Please design the pin for the vertical hinges of a wearable arm support. It turns with the upper fitting and runs in the lower one.

Measure upward from the outer face of the lower bushing's flange. Two plain polymer bushings, 10 mm bore with a 0.5 mm chamfer at the flanged end, sit in the lower fitting; their outer flange faces are 30 mm apart and the flanges are 15 mm across. Directly above, the upper fitting has a 10 mm bore, 20 mm deep. An M5 countersunk screw comes down through its end and reaches 8 mm into the bore. The pin goes in from below and must keep the hinge from lifting apart, with about 0.2 mm of end play.

Under the pin, a magnet carrier of 8 mm diameter needs a centred seat 1 mm deep. The space there is 15.2 mm across at its mouth.

The worst tilt is 56 N m, all of it crossing the joint between the fittings. Swing is slow, up to 190°. Sites are damp and dusty. We use 120 a year.

Bending decides the material. At the joint between the fittings the pin sees 32 × 56,000 / (π × 9.96³) = 577 MPa, too much for soft stainless. I turn it from 420, harden it to 48 HRC, grind the shank and passivate it, which suits both the damp and the dry bushings.

The shank is 9.96 mm in diameter and 50.2 mm long: 30 mm over the bushings, 20 mm of seat and 0.2 mm of play. The M5 thread is 10 mm deep from the top, and its drilled hole ends above the joint, so the most heavily bent section is solid.

A head of 13.5 × 2.5 mm bears on the lower flange and passes the 15.2 mm mouth below. A 0.5 mm fillet joins it to the shank. The head's underside has an 8.1 mm recess, 1 mm deep, which centres the magnet carrier on the axis.

The part in FreeCAD (millimetres):

```python
"""Hinge pin, head down. z = 0 is the head's upper face: with the pin screwed home and the upper fitting
resting on its bushing, that lies 0.2 mm (the end play) below the lower flange's outer face."""

import FreeCAD as App
import Part
from FreeCAD import Vector
import math

FITTING = 28
BUSH_FLANGE = 1
PIN_D, PIN_SEAT, PIN_HEAD_D, PIN_HEAD, PIN_FILLET, END_PLAY = 9.96, 20, 13.5, 2.5, 0.5, 0.2
PIN_SHANK = PIN_SEAT + FITTING + 2 * BUSH_FLANGE + END_PLAY
LEAD_IN = 0.5
CUP_D = 8
CUP_SEAT = 1
Z = Vector(0, 0, 1)

PITCH = {2.5: 0.45, 3: 0.5, 4: 0.7, 5: 0.8}
POINT = 0.3  # a drill's point over its diameter


def pilot(d, depth):
    """Diameter and depth to which a hole is drilled first."""
    return round(d - PITCH[d], 2), depth + 2.5 * PITCH[d]


def tapped(at, along, d, depth):
    """A tapped hole with its pilot and drill point, as a list of solids to cut."""
    pilot_d, pilot_depth = pilot(d, depth)
    return [
        Part.makeCylinder(d / 2, depth, at, along),
        Part.makeCylinder(pilot_d / 2, pilot_depth, at, along),
        Part.makeCone(pilot_d / 2, 0, POINT * pilot_d, at + along * pilot_depth, along),
    ]


def turned(profile, holes):
    """A piece of revolution about z, from its profile's edges in the XZ plane."""
    piece = Part.Face(Part.Wire(profile)).revolve(Vector(0, 0, 0), Z, 360)
    return piece.cut(holes).removeSplitter()


PIN_HOLES = tapped(Vector(0, 0, PIN_SHANK), -Z, 5, 10)
PIN_HOLES.append(Part.makeCylinder((CUP_D + 0.1) / 2, CUP_SEAT, Vector(0, 0, -PIN_HEAD), Z))

r, head = PIN_D / 2, PIN_HEAD_D / 2

corners = [(r, PIN_FILLET), (r, PIN_SHANK - LEAD_IN), (r - LEAD_IN, PIN_SHANK), (0, PIN_SHANK),
           (0, -PIN_HEAD), (head - LEAD_IN, -PIN_HEAD), (head, LEAD_IN - PIN_HEAD), (head, 0),
           (r + PIN_FILLET, 0)]
points = [Vector(x, 0, z) for x, z in corners]

# fillet between the head and the shank
k = PIN_FILLET * (1 - math.sqrt(0.5))
fillet = Part.Arc(points[-1], Vector(r + k, 0, k), points[0]).toShape()

result = turned(Part.makePolygon(points).Edges + [fillet], PIN_HOLES)
Part.show(result)
```
